- Two jobs on a router spindle's shaft: clamp the front bearings' inner rings, and keep dust and splashes out of them at 12,000 rpm without rubbing.
- Positions in mm forward of the bearing pair's rear face.
- Shaft: M25 x 1.5 thread from 42 to 34; ground journal of 25.002 from 31.5 back.
- Inner ring: face at 28, 25 to 32 across.
- Fixed housing around it: front face at 37.5, 52 across; bores of 42.4 down to 35, 37.4 down to 32.5 and 32.4 down to 28.5.
- Spanner flats on the shaft begin at 42.5 and must stay free.
- Thrust from the cutter: 150 N towards the bearings.
- Yearly need: 2,000.

Contact seals are ruled out, so the nut makes the seal with its shape. Behind a 49 mm disc, which covers the housing's mouth and flings dust off, three steps of 42, 37 and 32 mm run in the housing's bores. The gap is 0.2 mm radially and 0.4 mm axially.

Such a gap needs a well-centred nut, and a thread has play. Behind 7 mm of thread and a short relief, a ground 25.02 mm bore sits on the journal. Its 0.018 mm of clearance lets the nut sit about 0.009 mm off centre.

The piece is turned from C45 and blackened, and the face on the bearing is ground. It is 13 mm long and ends 1.5 mm short of the spanner flats. Two 3 mm holes on a 31 mm circle in the front take a pin spanner, so no hexagon is needed.

CAD program (build123d, mm):

```python
"""Labyrinth nut. Z runs back toward the bearings from the nut's front face, which lies 41 forward of the bearing pair's rear face.
The _AT values are places from that rear face, negative forward."""

from build123d import *

FRONT_B = 12
SPACER_L = 4
FRONT_AT = -2 * FRONT_B - SPACER_L
NOSE_AT = -37.5
END_GAP = 0.4
STEPS = (42, 37)
STEP_L = 2.5
HUB_D = 32
NUT_D = 49
NUT_AT = -41
NUT_THREAD_L, NUT_RELIEF_L, NUT_BORE = 7, 2.5, 25.02  # behind its thread, a ground bore centres the nut on the journal
PIN_D = 3
PIN_DEEP = 3
NUT_PINS = 31
ER_THREAD = 25


def section(points):
    """Half the section of a round piece, from (diameter, z)."""
    return Face(Wire.make_polygon([(d / 2, 0, z) for d, z in points]))


def band(d0, d1, z0, z1):
    return section([(d0, z0), (d1, z0), (d1, z1), (d0, z1)])


def drilled(d, depth):
    """A blind hole with the drill's point, from z = 0 down."""
    return Solid.revolve(section([(0, 0), (d, 0), (d, -depth), (0, -depth - 0.18 * d)]), 360, Axis.Z)


MAZE = [(d, (k + end) * STEP_L) for k, d in enumerate((*STEPS, HUB_D)) for end in (0, 1)][:-1]
NUT_L, NUT_DISC = FRONT_AT - NUT_AT, NOSE_AT - END_GAP - NUT_AT
NUT_FRONT = [(NUT_D - 1.6, 0), (NUT_D, 0.8), (NUT_D, NUT_DISC)]
NUT_BACK = [*[(d, NUT_DISC + z) for d, z in MAZE], (HUB_D, NUT_L - 0.5), (HUB_D - 1, NUT_L)]
NUT_RELIEF = (ER_THREAD + 0.5, NUT_THREAD_L, NUT_THREAD_L + NUT_RELIEF_L)

with BuildPart() as nut:
    revolve(section([(ER_THREAD, 0), *NUT_FRONT, *NUT_BACK, (ER_THREAD, NUT_L)]), Axis.Z)
    for bore in NUT_RELIEF, (NUT_BORE, NUT_THREAD_L, NUT_L):
        revolve(band(0, *bore), Axis.Z, mode=Mode.SUBTRACT)
    with PolarLocations(NUT_PINS / 2, 2):
        add(drilled(PIN_D, PIN_DEEP), rotation=(180, 0, 0), mode=Mode.SUBTRACT)

result = nut.part
```
